- Job: shows the spindle's angle on a balancing machine, so that the operator can turn the rotor by hand to the place where mass must be corrected.
- Datum: the end of the hub that faces the headstock.
- Hub: plain seat, 61.96 in diameter and 22 long from the datum, ending at a shoulder of 65. It has no keyway or flat outside.
- Headstock: its flat face lies 2 mm behind the datum. An index line 1.5 wide is cut there, running outward from radius 66 to 76.
- Reading: to 5 degrees or better, from in front of the machine.
- Motion: up to 1500 rpm with the spindle. It must not disturb the balance, and must stay put when turned by hand.
- Environment: oily hands, workshop dust.
- Quantity: 40 a year.

The dial must be read against a line that starts at radius 66, so I make its rim 130 in diameter, which ends 1 mm inside the line. Marks every 5° are then π x 130 / 72 = 5.7 mm apart, which is easy to read.

It is a ring turned from C45 bar, 22 wide to fill the seat. The bore is ground to 62, so it runs true on the 61.96 hub. Chrome keeps the rim bright under oily hands.

The 72 marks are milled 0.3 deep into the rim, starting at the edge beside the index. They are 4 long, and every 30° one is 7 long.

Twelve long marks without figures would be all alike, and nothing would tell 30° from 120°. So each has its figure, 0, 30 and so on to 330, engraved 0.3 deep before the chrome. The figures are 4 high and run along the axis from the ends of the long marks, between 8.5 and 17.7 from the marked edge. At the index, over the spindle, they stand upright for an operator in front of the machine, with the headstock on the left.

The screws' holes take up 9.5 to 18.5 from that edge, so the nearest long marks lie 15° to either side of them, which leaves 10 mm between hole and figure. The figures' cuts move the ring's centre of mass by only about 0.001 mm, too little to disturb the balance.

The reading rises as the dial's top turns toward the operator. The angle on the machine's screen must count the same way, and I ask that of its programmer. Both must also start from the same zero, and the plain hub lets the ring be set to any angle. So the fitter holds the spindle at the place from which the screen counts, turns the ring until its 0 stands at the index, and only then tightens the set screws.

Two M8 set screws hold it on the plain hub. They sit opposite each other, because a single one would put the ring out of balance. Each thread is 16 long, and a 9 mm hole leads to it from the rim, so no screw head stands out at 1500 rpm.

The model, in FreeCAD:

```python
"""Angle dial."""

import math
import FreeCAD as App
import Part
from FreeCAD import Vector

DIAL_D, DIAL_W, DIAL_TICKS, DIAL_TICK_LS, DIAL_SCREW_AT = 130, 22, 72, (4, 7), 14
TICK_D = 1.5
TICK_DEPTH = 0.3
FIRST_LONG = 15  # degrees from a screw to the long mark 0, so that the figures clear the screws' holes
FIGURE_AT, FIGURE_PITCH = 8.5, 3.4
FIGURE_STROKES = [  # of a digit 2.4 wide and 4 high: along the axis, upward, and the digits that have it
    ((0, 2.4), (1.4, 2), "02356789"),
    ((0, 2.4), (-0.3, 0.3), "2345689"),
    ((0, 2.4), (-2, -1.4), "0235689"),
    ((0, 0.6), (-0.3, 2), "045689"),
    ((1.8, 2.4), (-0.3, 2), "01234789"),
    ((0, 0.6), (-2, 0.3), "0268"),
    ((1.8, 2.4), (-2, 0.3), "013456789"),
]
DRIVE_HUB_D = 62
CLEAR = {8: 9}
X, Z = Vector(1, 0, 0), Vector(0, 0, 1)
BOTH = (-1, 1)


def bolt_circle(d, count, start=0, z=0):
    return [Vector(d / 2 * math.cos(a), d / 2 * math.sin(a), z) for a in (math.radians(start + 360 * k / count) for k in range(count))]


def rods(d, starts, way, length):
    return [Part.makeCylinder(d / 2, length, at, way) for at in starts]


def turned(corners):
    """A body of revolution about z through corners (diameter, z)."""
    points = [Vector(d / 2, 0, z) for d, z in corners]
    profile = Part.Face(Part.makePolygon(points + points[:1]))
    return profile.revolve(Vector(0, 0, 0), Z, 360)


def rim_groove(angle, us, vs):
    """The tool for a straight groove in the rim: us run along the axis, and vs up the figure."""
    a = math.radians(angle)
    out, up = Vector(math.cos(a), math.sin(a), 0), Vector(math.sin(a), -math.cos(a), 0)
    corners = [(us[0], vs[0]), (us[1], vs[0]), (us[1], vs[1]), (us[0], vs[1])]
    points = [out * (DIAL_D / 2 - TICK_DEPTH) + Z * u + up * v for u, v in corners]
    return Part.Face(Part.makePolygon(points + points[:1])).extrude(out)


TICK_R = (DIAL_D + TICK_D) / 2 - TICK_DEPTH

dial = turned([(DRIVE_HUB_D, 0.5), (DRIVE_HUB_D + 1, 0), (DIAL_D, 0), (DIAL_D, DIAL_W - 1.5), (DIAL_D - 3, DIAL_W), (DRIVE_HUB_D + 1, DIAL_W), (DRIVE_HUB_D, DIAL_W - 0.5)])
for s in BOTH:  # two set screws, opposite each other so that it runs in balance
    dial = dial.cut(rods(8, [Vector(0, 0, DIAL_SCREW_AT)], X * s, DIAL_D))
    dial = dial.cut(rods(CLEAR[8], [Vector(s * (DRIVE_HUB_D / 2 + 16), 0, DIAL_SCREW_AT)], X * s, DIAL_D))
for count, length in zip((DIAL_TICKS, DIAL_TICKS // 6), DIAL_TICK_LS):  # every 5 and every 30 degrees
    dial = dial.cut(rods(TICK_D, bolt_circle(2 * TICK_R, count, FIRST_LONG), Z, length))
for us, vs, digits in FIGURE_STROKES:  # the figures 0 to 330, engraved before the chrome
    dial = dial.cut([rim_groove(FIRST_LONG - angle, [FIGURE_AT + place * FIGURE_PITCH + u for u in us], vs)
                     for angle in range(0, 360, 30) for place, digit in enumerate(str(angle)) if digit in digits])

result = dial.removeSplitter()
Part.show(result)
```
